- Solder wire, 1 mm thick and curled by its spool to a radius of about 25 mm, is pushed downward by two feed wheels. This part catches it just below them and leads it into a plastic tube.
- Datum: the point where the wheels grip, distances downward along the wire.
- Wheels: up to 12.2 mm radius at the wire, axes 12 mm either side of it.
- Holder: aluminium block from 21 to 35 mm, with an M6 thread right through on the wire's line.
- Tube: 4 mm, in a push-in fitting with a 3 mm bore and a 5 mm long M6 male thread.
- The feeder can push with about 40 N; soft wire must not buckle or snag.
- Flux dust; cleaned now and then.
- 120 a year.

Soft wire buckles where nothing guides it, so the mouth must come close to the grip. This nozzle reaches up to 9 mm below it, and its bore, under a lead-in 1.7 mm deep, holds the wire from 10.7 mm. Guided only from the block's top, the wire would be free over 21 mm, and its curl would bow it (21/10.7)² = 3.9 times as far. At the feeder's full 40 N the wire bears 40 / 0.785 = 51 N/mm², and soft solder gives way at 30 to 45. So if the way ahead is blocked, it can still fold in those 10.7 mm. There the curl bows it 10.7² / (8 × 25) = 0.57 mm, and with a section modulus of 0.098 mm³ each newton puts 1 / 0.785 + 0.57 / 0.098 = 7.1 N/mm² on it, so 30 is reached at 4.2 N. The feed motor's current must be set so that the push stays under 3 N, and a trial must show that this still drives the wire through the tube.

The nozzle is turned from brass C360 bar, 41 mm long, with a 2.4 mm bore drilled from both ends. That leaves 1 mm wire ample room despite flux dust.

The upper end is 4.8 mm thick to the top, between the curved wheels, and clears them by 0.9 mm. The bore alone takes the wire up to 0.7 mm off line, but the curl can carry a new wire's end 9² / (2 × 25) = 1.6 mm off, onto the rim. So the mouth has a 60° countersink 4.4 mm wide, which takes the wire up to (4.4 - 1) / 2 = 1.7 mm off. Below it, 12 mm of M6 thread screws up into the block. A 4.8 mm undercut lets the 12 mm body seat squarely on the block's underside.

That body is 15 mm long and has an M6 thread in its lower end, 5.5 mm deep, for the fitting's 5 mm. It is cut with a bottoming tap, so that its core, with a flat floor, need be only 7.5 mm deep. A 7 mm thread with a 10 mm core would leave a chamber 5 mm wide and 5 mm long above the fitting, where curled wire can miss the 3 mm bore and snag.

The chamber is now 2.5 mm long, which doesn't cure this alone. The wire can leave the nozzle's bore 0.7 mm off line and leaning by √(2 × 1.4 / 25) = 0.335, so it strays up to 0.7 + 0.335 × 2.5 + 2.5² / (2 × 25) = 1.66 mm, and the fitting's 3 mm bore takes only 1 mm. The fitting's designer is asked to have that bore countersunk, 60° and 4.4 mm wide, which takes 1.7 mm. With a plain fitting the wire can still snag there.

The nozzle unscrews downward for cleaning. A round body would give a spanner no hold, so its lower end has two flats, 10 mm across and 6 mm long. They also hold it while the fitting is turned.

The model, in FreeCAD:

```python
"""Outlet nozzle. z = 0 on the block's underside, 35 below the wheels' grip; z points up, toward the wheels."""

import FreeCAD as App
import Part
from FreeCAD import Vector

PITCH = {3: 0.5, 4: 0.7, 5: 0.8, 6: 1, 8: 1.25, 10: 1.5, 20: 2.5}
UP = Vector(0, 0, 1)


def drill(shape, place, d, deep):
    return shape.cut(Part.makeCylinder(d / 2, deep, place, UP))


def tap(shape, place, m, deep, spare=3):
    """Blind thread, its core drilled three pitches deeper, or two for a bottoming tap."""
    shape = drill(shape, place, m, deep)
    return drill(shape, place, m - PITCH[m], deep + spare * PITCH[m])


def turned(profile):
    """A body of revolution about z, from (radius, z)."""
    points = [Vector(r, 0, z) for r, z in profile]
    outline = Part.makePolygon(points + points[:1])
    return Part.Face(outline).revolve(Vector(0, 0, 0), UP, 360)


OUTLET_NOZZLE = [(1.2, -15), (5.5, -15), (6, -14.5), (6, 0), (2.4, 0), (2.4, 2), (3, 2), (3, 14), (2.4, 14.6), (2.4, 26), (2.2, 26), (1.2, 24.27)]  # a 60 degree countersink leads the wire in
FITTING_AT = Vector(0, 0, OUTLET_NOZZLE[0][1])


def make_outlet_nozzle():
    nozzle = turned(OUTLET_NOZZLE)
    nozzle = tap(nozzle, FITTING_AT, 6, 5.5, 2)  # flat floor, close above the fitting, so that the wire strays less; the fitting's bore still needs a countersink
    for x in (-6, 6):  # spanner flats, 10 across
        nozzle = nozzle.cut(Part.makeBox(2, 12, 6, Vector(x - 1, -6, -15)))
    return nozzle


result = make_outlet_nozzle()
Part.show(result)
```
